Where a breaker's tool leaves the box, a loose ring closes the gap round it against dust and stones.
- Tool: steel, 180 mm diameter, sliding up to 70 mm and struck about 350 times a minute.
- The ring lies in a round chamber of 276 mm diameter and 15.25 mm height. Steel rings with 200 mm bores close it above and below.
- The tool can wander about 5 mm sideways from the chamber's centre, and the ring has to follow without being pinched.
- It must not score the tool.
- Grease from above, grit and water from below.
- 150 a year.

The ring rubs on a ground steel shank among grit, so it should be the softer partner. PA6 slides well with little grease, takes knocks, and wears before the tool does.

The bore is 181 mm, which leaves 0.5 mm a side: close enough to hold back stones, loose enough for the tool to slide. The outside is 260 mm, so the ring can move 8 mm each way in its chamber. That covers the tool's 5 mm with some left for wear. Even when pushed fully to one side, it still overlaps the 200 mm openings by 22 mm.

At 15 mm thick it has 0.25 mm of play in height. It can float and hardly tips, but PA6 swells in water, so whether it stays free is to be tested. The shape is a flat ring with no lips, because grit would collect behind them. It is milled from slab, which needs no mould at this number.

The model, in OpenSCAD:

```openscad
// Floating ring.

$fn = 360;

FLOAT_D = 260;
FLOAT_T = 15;
TOOL_D = 180;

eps = 0.01;

difference() {
    cylinder(d = FLOAT_D, h = FLOAT_T);
    translate([0, 0, -eps])
        cylinder(d = TOOL_D + 1, h = FLOAT_T + 2 * eps);
}
```
